Rear shell of a walking toy robot's right leg. It closes against a front shell round a lever that swings the leg 10.5° each way.

Datum: floor, robot's centreline, and the upright seam plane through hip and ankle.
- Lever: a plate from 22.2 to 24.7 mm out. From it a rib, 2.4 mm thick and centred on the seam, runs outward.
- Hip sleeve on the lever: 7.4 mm across, at height 94, ending 33.5 mm out.
- Front shell: 4.8 mm screw bosses at (36 out, 75 up) and (35.5, 49), standing 0.8 mm past the seam. Their 2.3 × 8 mm screws, with 4.4 mm heads, come from behind. A rebate in the shell's edge, 0.8 mm deep, leaves the outer 0.55 mm of the wall and takes a lip.
- Pelvis: reaches 19.4 mm out at height 83.5, 23.2 at 95 and 27.6 at 108. The lever passes into it above height 87.
- The foot's dome rises into the leg, to height 38.6 at the seam and sloping down to 35.8 at its rear edge. It tilts 10.5° each way about the ankle, at height 24.
- A child who stops the leg by its shin loads the shell with 20 N, fore or aft.
- 100,000 a year.

The lever does the walking; the shell only has to stay on it and pass on a child's 20 N. So the shell is thin, 1.2 mm of white ABS, moulded in a two-plate mould that opens rearward.

Ribs locate it. At heights 52 and 70 a pair straddles the lever's plate with 0.2 mm on each side, which the ribs' draft narrows to about 0.14 mm at the plate's rear edge. The outer rib of each pair ends 1.3 mm behind the seam, 0.1 mm from the lever's own rib, so a push from behind goes straight into the lever. At the hip, a rib with a half-round seat of 7.5 mm fits the sleeve.

The inner side is sliced at 18.6° to follow the pelvis, about 1.5 mm clear of it. Above height 79 that side is open for the lever. The lower edge is at height 32.4, so the foot's dome overlaps it.

Each screw has a 4.9 mm well with a 1.5 mm floor, and a recess that centres the front boss. A 0.7 mm lip lines up the seam.

The model, in build123d:

```python
"""Right leg back."""

from bisect import bisect
from functools import cache
from itertools import accumulate
from math import atan2, cos, hypot, radians, sin, tan
from build123d import *

LIMB_WALL = 1.2
LIP = 0.7  # how far the stepped lip stands past the seam; it is about half the wall thick
DRAFT = 1.5  # degrees, on outer walls
CORE_DRAFT = 0.6  # degrees, on ribs, bosses and bores
FIT = 0.1  # play at the lip, the hip sleeve and the lever's rib
FRONT, BACK = 1, -1  # the two sides of an upright seam
PILOT_D = 1.85
BOSS_D = 4.8
SCREW_HOLE_D, WELL_D, WELL_OUTSIDE_D = 2.5, 4.9, 7.2
SPIGOT, WELL_FLOOR = 0.8, 1.5
SCREW_SEAT = SPIGOT + WELL_FLOOR  # from the seam to the screw's head
HIP_Z = 94
GROOVE_W = 1.2
GROOVE_DEPTH = 0.35
TRIM_PEG_D = 2.4
LEG = [(29, 12.3, 44, 17.8, 16.6, .74), (42, 10.4, 45.3, 18.6, 18.5, .72), (52, 9.6, 46, 19, 20, .72), (62, 10.2, 46, 19.3, 20, .72), (72, 12, 44.8, 19.3, 18.5, .72), (80, 13.5, 42.4, 19, 17.3, .74),
       (88, 15, 40, 18.8, 16.3, .76), (96, 17, 38.9, 18.3, 15.3, .76), (102, 19.5, 38.3, 15.3, 12.5, .72), (106.5, 23, 37, 9.5, 8, .66), (108.7, 27.5, 34.5, 3, 3, .6)]
GROIN, GROIN_ANGLE, GROIN_OPEN_Z = (19.9, 80.5), 18.6, 79  # the leg's flat inner side follows the pelvis
CUFF_Z, CUFF_ANGLES = 32.4, (23, 1.5)  # the lower edge rises to the front and to the back
HIP_CAP_R, HIP_CAP_X, CALF_Z, CALF_R, CALF_X = 9, 43, 60, 12.5, 47.6
KNEE = (30.9, 69)
KNEE_PEG_PITCH = 11
SHIN_LINE_X, SHIN_LINE_Z = 17.3, (36, 64)
LEG_SCREWS, LEG_RIB_Z, SHIN_RIB_X = [(36, 75), (35.5, 49)], (52, 70), 28.7
LEVER_X = (22.2, 24.7)
LEVER_RIB_T = 2.4
SLEEVE_D = 7.4
SLEEVE_X = 33.5


def lean(depth, angle=DRAFT):
    return abs(depth) * tan(radians(angle))


AHEAD, ASIDE = Plane.XZ, Plane.YZ  # sketches in (x, z) that rise toward -y, and in (y, z) that rise toward +x


def box_corners(u0, u1, v0, v1, r=0):
    return [(u0, v0, r), (u1, v0, r), (u1, v1, r), (u0, v1, r)]


def centred(u, v, width, height, r=0):
    return box_corners(u - width / 2, u + width / 2, v - height / 2, v + height / 2, r)


def outline(corners, inset=0):
    """A closed wire through corners (u, v) or (u, v, radius), moved inward by inset."""
    points = [Vector(c[0], c[1]) for c in corners]
    turn = 1 if sum(a.cross(b).Z for a, b in zip(points, points[1:] + points[:1])) > 0 else -1
    ends = []
    for k, point in enumerate(points):
        come, go = (point - points[k - 1]).normalized(), (points[(k + 1) % len(points)] - point).normalized()
        bend = atan2(come.cross(go).Z, come.dot(go))
        point += Vector(0, 0, turn).cross(come + go).normalized() * (inset / cos(bend / 2))
        radius = corners[k][2] if len(corners[k]) > 2 else 0
        if radius:
            radius = max(radius - inset * (1 if bend * turn > 0 else -1), 0.2)
            run = radius * tan(abs(bend) / 2)
            ends.append((point - come * run, point + (go - come).normalized() * radius * (1 / cos(bend / 2) - 1), point + go * run))
        else:
            ends.append((point,))
    edges = []
    for here, after in zip(ends, ends[1:] + ends[:1]):
        edges += [Edge.make_three_point_arc(*here)] if len(here) > 1 else []
        edges.append(Edge.make_line(here[-1], after[0]))
    return Wire(edges)


def tiers(plane, corners, *levels):
    """A block on the plane whose outline is set in at each (height, inset)."""
    return Solid.make_loft([plane.offset(height) * outline(corners, inset) for height, inset in levels], ruled=True)


def drafted(plane, corners, start, end, angle=DRAFT, inset=0):
    """A block from height start to end that narrows by the draft angle, or widens if that is negative."""
    return tiers(plane, corners, (start, inset), (end, inset + lean(end - start, angle)))


def turned(plane, profile, at=(0, 0), inset=0):
    """The profile (radius, height) revolved about the plane's normal through at."""
    half = Plane(plane.from_local_coords(at), x_dir=plane.x_dir, z_dir=-plane.y_dir)
    return Solid.revolve(Face(half * outline(profile, inset)), 360, Axis(half.origin, plane.z_dir))


def post(plane, at, d, start, end, angle=0):
    """A round of diameter d at height start that narrows toward end by the draft angle, or widens if that is negative."""
    return turned(plane, [(0, start), (d / 2, start), (d / 2 - lean(end - start, angle), end), (0, end)], at)


def pilot(plane, at, d, mouth, end):
    """A drafted hole with a lead-in, of diameter d at 3 mm from its mouth."""
    way, r = 1 if end > mouth else -1, d / 2 + lean(3, CORE_DRAFT)
    return turned(plane, [(0, mouth), (r + .2, mouth), (r, mouth + way * .2), (r - lean(end - mouth, CORE_DRAFT), end), (0, end)], at)


def beyond(plane, way):
    """Everything on one side of the plane."""
    return drafted(plane, box_corners(-300, 300, -300, 300), 0, way * 150, 0)


def join(*shapes):
    add(list(shapes))


def cut(*shapes):
    add(list(shapes), mode=Mode.SUBTRACT)


def arch(a, b, rise, fullness, slope=0):
    """Half a section from a to b. Fullness 0.55 is an ellipse and 1 nearly square; slope is the draft at its feet."""
    middle, half = (a + b) / 2, (b - a) / 2
    tuck = half.normalized() * (slope * fullness * rise.length)
    poles = [a, a + rise * fullness + tuck, middle - (half - tuck) * fullness + rise, middle + (half - tuck) * fullness + rise, b + rise * fullness - tuck, b]
    return Edge.make_bspline(poles, [0, 0, 0, 0, .5, .5, 1, 1, 1, 1], 3)


def evened(rows, count):
    """Rows at even steps, on curves that pass through the given ones and never overshoot them."""
    steps = [hypot(b[0] - a[0], max(abs(v - u) for u, v in zip(a[1:], b[1:]))) for a, b in zip(rows, rows[1:])]
    rates = [[(v - u) / h for u, v in zip(a, b)] for a, b, h in zip(rows, rows[1:], steps)]
    slopes = [rates[0], *([2 * p * q / (p + q) if p * q > 0 else 0 for p, q in zip(a, b)] for a, b in zip(rates, rates[1:])), rates[-1]]
    run, out = [0, *accumulate(steps)], []
    for i in range(count):
        s = i * run[-1] / (count - 1)
        k = min(bisect(run, s), len(steps)) - 1
        t, h = (s - run[k]) / steps[k], steps[k]
        out.append([(1 + 2 * t) * (1 - t) ** 2 * a + t * (1 - t) ** 2 * h * p + t * t * (3 - 2 * t) * b + t * t * (t - 1) * h * q for a, b, p, q in zip(rows[k], rows[k + 1], slopes[k], slopes[k + 1])])
    return out


def stations(rows, inward, inset, count, first, last):
    """Even rows from first to last on the surface that lies inset below the given one; inward is the sign of each size."""
    fine = evened(rows, 300)
    places = [row[0] for row in fine]

    def size(s, column):
        k = min(max(bisect(places, s), 1), len(fine) - 1)
        return fine[k - 1][column] + (fine[k][column] - fine[k - 1][column]) * (s - places[k - 1]) / (places[k] - places[k - 1])

    def moved(s, column, sign):
        tries = [sign * size(s + inset * sin(radians(a)), column) + inset * cos(radians(a)) for a in range(-85, 86, 5)]
        return sign * (max(tries) if inset > 0 else min(tries)) if sign else size(s, column)

    spots = [first + (row[0] - places[0]) * (last - first) / (places[-1] - places[0]) for row in evened(rows, count)]
    return [(s, *(moved(s, k + 1, sign) for k, sign in enumerate(inward))) for s in spots]


def half_body(rows, place, inset=0, count=22):
    """One side of a sculpted body, through rows (along, from, to, depth, fullness). It reaches a little past its seam, and its end faces are drafted."""
    sink, wires = 1 + inset / 2, []
    for k, (s, a, b, depth, fullness) in enumerate(stations(rows, (1, -1, -1, 0), inset, count, rows[0][0] + inset, rows[-1][0] - inset)):
        tilt = lean(1) * (1 - 2 * k / (count - 1))
        start, end = place(s - tilt * sink, a, -sink), place(s - tilt * sink, b, -sink)
        rise = place(s + tilt * depth, (a + b) / 2, depth) - (start + end) / 2
        wires.append(Wire([arch(start, end, rise, fullness, lean(1)), Edge.make_line(end, start)]))
    return Solid.make_loft(wires)


def screw_columns(plane, places, way, boss_way):
    """What stands in a half shell's room for each screw: a boss in the half that takes the thread, a well in the other."""
    return [post(plane, at, BOSS_D if way == boss_way else WELL_OUTSIDE_D, -3 * way, 45 * way, -CORE_DRAFT) for at in places]


def seam_band(plane, body, wall, way, boss_way, breaks=()):
    """The lip that stands past the seam on the half with the wells, or its rebate in the half with the bosses. body gives the shell's solid at an inset; the band stops at the breaks."""
    play = 0 if way == boss_way else FIT
    sheet, along = Face.make_rect(600, 600, plane), plane.z_dir * boss_way
    outer, inner = (Compound(sheet.intersect(body(inset)).faces()) for inset in ((wall - FIT) / 2 + play, wall + .5))
    with BuildPart() as band:
        extrude((Pos(along * -.3) * outer.cut(inner)).faces(), amount=.3 + LIP + FIT - play, dir=along)
        for corners in breaks:
            cut(drafted(plane, corners, -2, 2, 0, -3 * play))
    return band.part


def finish_seam(plane, places, way, boss_way, depths=None, band=None):
    """Trims a half shell at its seam, then gives it the rebate, spigots and pilots of the half with the bosses, or the lip and bores of the half with the wells."""
    cut(beyond(plane, -way).cut(band) if band and way != boss_way else beyond(plane, -way))
    if way == boss_way:
        if band:
            cut(band)
        join(*(turned(plane, [(0, 0), (BOSS_D / 2 - .08, 0), (BOSS_D / 2 - .1, -way * (SPIGOT - .3)), (BOSS_D / 2 - .4, -way * SPIGOT), (0, -way * SPIGOT)], at) for at in places))
        cut(*(pilot(plane, at, PILOT_D, -way * SPIGOT, way * depth) for at, depth in zip(places, depths)))
    else:
        profile = [(0, 0), (BOSS_D / 2, 0), (BOSS_D / 2, SPIGOT), (SCREW_HOLE_D / 2, SPIGOT), (SCREW_HOLE_D / 2, SCREW_SEAT), (WELL_D / 2, SCREW_SEAT), (WELL_D / 2 + lean(40, CORE_DRAFT), 40), (0, 40)]
        cut(*(turned(plane, [(r, way * h) for r, h in profile], at) for at in places))


def pad(corners, inset=0):
    return tiers(AHEAD, corners, (12, inset - .2), (32, inset + .2))


@cache
def leg_body(way, inset=0):
    rows = [(z, x0, x1, front if way == FRONT else back, fullness) for z, x0, x1, front, back, fullness in LEG]
    return half_body(rows, lambda z, x, depth: Vector(x, -way * depth, z), inset, 24)


def groin(way, inset=0, top=125):
    """What is sliced off the leg's inner side."""
    line = [(GROIN[0] + (z - GROIN[1]) * tan(radians(GROIN_ANGLE)), z) for z in (40, top)]
    return tiers(AHEAD, [*line, (-10, top), (-10, 40)], (-way * 4, lean(4, 1) - inset), (way * 24, -lean(24, 1) - inset))


def leg_caps(way, inset=0):
    """The round caps on hip and calf."""
    shapes = []
    for z, r, x in ((HIP_Z, HIP_CAP_R, HIP_CAP_X), (CALF_Z, CALF_R, CALF_X)):
        plane = Plane(origin=(0, 0, z), x_dir=(0, way, 0), z_dir=(1, 0, 0))
        shapes.append(turned(plane, [(0, x - 9), (r - inset, x - 8.5), (r - inset - .6, x - 1.3 - inset, 2 - inset), (0, x - inset)]))
    return shapes


def cuff():
    front, back = (CUFF_Z + lean(30, angle) for angle in CUFF_ANGLES)
    return drafted(ASIDE, [(-30, 20), (30, 20), (30, back), (0, CUFF_Z), (-30, front)], 0, 60, 0)


def knee_pegs():
    return [(KNEE[0], KNEE[1] + k * KNEE_PEG_PITCH / 2) for k in (-1, 1)]


def leg_band(way):
    def body(inset):
        return leg_body(FRONT, inset).fuse(*leg_caps(FRONT, inset)).cut(groin(FRONT, inset))

    return seam_band(AHEAD, body, LIMB_WALL, way, FRONT)


def shin_line():
    with BuildPart() as part:
        add(pad(box_corners(SHIN_LINE_X - GROOVE_W / 2, SHIN_LINE_X + GROOVE_W / 2, *SHIN_LINE_Z, .3)))
        cut(Pos(0, GROOVE_DEPTH, 0) * leg_body(FRONT))
    return part.part


@cache
def leg_half(way):
    saddle_x, rib_x = SLEEVE_X - 2, SHIN_RIB_X if way == FRONT else LEVER_X[1] + .75  # the front shell's ribs stand further out
    ribs = [centred(saddle_x, HIP_Z, 1.2, SLEEVE_D + 3), *(centred(rib_x, z, 1.1, 6) for z in LEG_RIB_Z)]  # they hold the shell on its lever
    if way == BACK:
        ribs += [centred(LEVER_X[0] - .75, z, 1.1, 6) for z in LEG_RIB_Z]
    with BuildPart() as room:
        add(leg_body(way, LIMB_WALL))
        join(*leg_caps(way, LIMB_WALL))
        cut(groin(way, LIMB_WALL, GROIN_OPEN_Z - LIMB_WALL))
        cut(*screw_columns(AHEAD, LEG_SCREWS, way, FRONT))
        cut(*(drafted(AHEAD, corners, -way, 25 * way, -CORE_DRAFT) for corners in ribs))
    with BuildPart() as part:
        add(leg_body(way))
        join(*leg_caps(way))
        cut(room.part)
        cut(groin(way), cuff())
        cut(post(ASIDE, (0, HIP_Z), SLEEVE_D + FIT, saddle_x - 1, saddle_x + 1))
        cut(*(drafted(AHEAD, centred(x, z, 2, 7), -2 * way, way * (LEVER_RIB_T / 2 + FIT), 0) for x, z in [(saddle_x, HIP_Z - 3.5), *((rib_x, z) for z in LEG_RIB_Z)]))
        if way == FRONT:
            cut(shin_line(), *(post(AHEAD, at, TRIM_PEG_D + FIT, 16, 22) for at in knee_pegs()))
        finish_seam(AHEAD, LEG_SCREWS, way, FRONT, [15, 15], leg_band(way))
    return part.part


shape = leg_half(BACK)

with BuildPart() as part:
    add(shape.mirror(ASIDE))

result = part.part
```
